Cooling air from an aircraft's rear engine leaves through a hole in the underside of the cowling, just ahead of a pusher propeller. A duct outside the cowling has to turn it aft.

Distances are forward from the propeller's flange, heights from the ground:

- Hole: centred at 189 mm, 96 mm long, 108 to 150 mm wide.
- The cowling's keel climbs aft, from 745 mm high at 290 mm to 874 mm at 133 mm.
- Through the duct an exhaust pipe points down at 190 mm, in a shroud of 56 mm. It sways with the engine by up to 10 mm.
- Air: up to 0.4 kg/s at 80 °C, leaving below 20 m/s.
- Nothing may come within 100 mm of the propeller's flange.
- The cowling is 0.8 mm aluminium and comes off downward.
- 12 a year.

The cowling already forms the roof, because its keel climbs aft. The duct only needs a level floor and two sides, and it grows out of the cowling where the keel passes the floor's height. It ends 133 mm from the propeller's flange.

The floor lies 747 mm up and is 256 mm wide. The sides lean in towards the top. At the rear this leaves a mouth of about 280 cm². With air at about 1 kg/m³, 0.4 kg/s leaves at 14 m/s on average.

The hole in the cowling is narrower than the mouth. Measured along the sloping skin it has about 163 cm², of which the shroud takes 34. Through the remaining 129 cm² the same air runs at 31 m/s. The hole's rear edge lies only 8 mm ahead of the mouth, so the stream has no length in which to spread, and part of it leaves faster than 20 m/s. As drawn, that limit is missed. The hole has to be widened to 220 mm at its front edge and 190 mm at its rear edge, for which the duct's sides leave room. That gives about 224 cm² beside the shroud, and 18 m/s on average. A stream narrows behind a sharp edge and runs faster there, so the speed behind the duct must still be measured at full power before the limit counts as met.

An 84 mm hole in the floor lets the shroud through with 14 mm all round, more than its sway.

The upper edges must follow a doubly curved cowling, and twelve a year won't pay for a mould, so it is printed in PA12 powder. Walls are 4 mm, which gives the edges some width for bonding. PA12 bears 80 °C air, but not the bare pipe, so the shroud has to stay in place.

The model, in FreeCAD:

```python
"""Duct."""

import math

import FreeCAD as App
import Part
from FreeCAD import Vector

BOND = 0.1  # bond line between a skin and what it lies on
FIREWALL_X = 1426
BELLY_Z, BELLY_Y, BELLY_BLEND = 635, 235, 30
CHINE_Z, CHINE_Y, CHINE_BLEND = 930, 295, 10
CROWN_Z, CROWN_BLEND = 1280, 58  # the top at both firewalls
INLET_X = 2170
COWL_X = (FIREWALL_X, 1770, 2068, INLET_X)
COWL_KEEL_Z = (BELLY_Z, BELLY_Z, 765, 1060)
COWL_KEEL_VEE = (0, 0, 26, 34)
COWL_BELLY_Y = (BELLY_Y, BELLY_Y, 236, 226)
COWL_CHINE_Y = (CHINE_Y, CHINE_Y, 285, 238)
COWL_CHINE_Z = (CHINE_Z, CHINE_Z, 1030, 1192)
COWL_CROWN_Z = (CROWN_Z, CROWN_Z, 1385, 1365, 1296)
COWL_SHOULDER_Y = (188, 188, 205, 200)


def bezier(points, t):
    while len(points) > 1:
        points = [a + (b - a) * t for a, b in zip(points, points[1:])]
    return points[0]


def unit(z):
    return z / abs(z)


def blended(corners):
    """The section of a polygon whose corners (u, v, reach) are blended over that reach."""
    points = [complex(u, v) for u, v, _ in corners]
    bends = [[p + unit(points[k - 1] - p) * c[2], p, p + unit(points[(k + 1) % len(points)] - p) * c[2]] for k, (p, c) in enumerate(zip(points, corners))]
    return [run for bend, after in zip(bends, bends[1:] + bends[:1]) for run in (bend, [bend[2], after[0]])]


def both_sides(corners):
    """The corners of the half at u > 0, rising, and their mirror images."""
    return [*corners, *((-u, *rest) for u, *rest in reversed(corners) if u)]


def contour(section, s, wall):
    """The wire of section(s), a wall's thickness inside the surface. section gives (station, runs)."""
    (here, runs), (ahead, after), (behind, before) = section(s), section(s + 1e-4), section(s - 1e-4)
    rows = []
    for run, a, b in zip(runs, after, before):
        count, row = {2: 1, 3: 6}[len(run)], []
        for t in (k / count for k in range(count + 1)):
            inward = unit(bezier([q - p for p, q in zip(run, run[1:])], t)) * 1j
            slope = ((bezier(a, t) - bezier(b, t)) / inward).real / (ahead - behind)
            row.append(bezier(run, t) + inward * wall * math.hypot(1, slope))
        rows.append(row)
    edges = []
    for row, following in zip(rows, rows[1:] + rows[:1]):
        spots = [Vector(here, p.real, p.imag) for p in row[:-1] + following[:1]]
        if len(spots) == 2:
            edges.append(Part.LineSegment(*spots).toShape())
        else:
            curve = Part.BSplineCurve()
            curve.interpolate(Points=spots, Parameters=[float(k) for k in range(len(spots))])
            edges.append(curve.toShape())
    return Part.Wire(edges)


def outline(points, x, wall=0):
    """The face of a polygon at x, a wall's thickness inside it; a third number rounds that corner."""
    corners = [complex(u, v) for u, v, _ in points]
    arcs = []
    for k, (p, (_, _, radius)) in enumerate(zip(corners, points)):
        back, on = unit(corners[k - 1] - p), unit(corners[(k + 1) % len(corners)] - p)
        middle = unit(back + on)
        centre = p + middle * radius / abs((middle / back).imag)
        arcs.append([Vector(x, q.real, q.imag) for q in (centre + d * (radius - wall) for d in (back * 1j, -middle, on * -1j))])
    edges = []
    for arc, following in zip(arcs, arcs[1:] + arcs[:1]):
        edges.append(Part.Arc(*arc).toShape())
        edges.append(Part.LineSegment(arc[2], following[0]).toShape())
    return Part.Face(Part.Wire(edges))


def cowl_section(u):
    keel = bezier(COWL_KEEL_Z, u)
    return bezier(COWL_X, u), blended(both_sides([
        (0, keel, 25),
        (bezier(COWL_BELLY_Y, u), keel + bezier(COWL_KEEL_VEE, u), bezier((BELLY_BLEND, BELLY_BLEND, 85, 48), u)),
        (bezier(COWL_CHINE_Y, u), bezier(COWL_CHINE_Z, u), bezier((CHINE_BLEND, CHINE_BLEND, 14, 22), u)),
        (bezier(COWL_SHOULDER_Y, u), bezier(COWL_CROWN_Z, u), bezier((CROWN_BLEND, CROWN_BLEND, 200, 62), u))]))


def cowl_body(wall=0):
    first, last, count = -0.025, 1.04, 22
    wires = [contour(cowl_section, first + (last - first) * k / (count - 1), wall) for k in range(count)]
    return Part.makeLoft(wires, True, False, False, 8)


SILENCER = (2016, 975)
OUTLET_TURN = 183
OUTLET_LENGTH = 165
OUTLET = App.Placement(Vector(SILENCER[0], 0, SILENCER[1]), App.Rotation(Vector(0, 1, 0), OUTLET_TURN))
DUCT_HALF, DUCT_Z = (128, 88), (747, 947)  # the duct's mouth is wider at its floor than at its roof
BOWL_MOUTH = (2005, 96, 150)


def make_duct():
    """The cooling air leaves the rear cowling through it. x points aft, and the propeller's flange is at x = 2194; z is the height from the ground."""
    (x, long, _), (foot, head), (low, high) = BOWL_MOUTH, DUCT_HALF, DUCT_Z
    corners = both_sides([(foot, low, 14), (head, high, 50)])
    outer, inner = (outline(corners, x + long / 2 + 8, wall).extrude(Vector(-230, 0, 0)) for wall in (0, 4))
    duct = outer.cut(inner).cut(cowl_body(-BOND))
    hole = OUTLET.multVec(Vector(0, 0, OUTLET_LENGTH + 60))
    return duct.cut(Part.makeCylinder(42, 30, hole - Vector(0, 0, 15)))


result = make_duct()
Part.show(result)
```
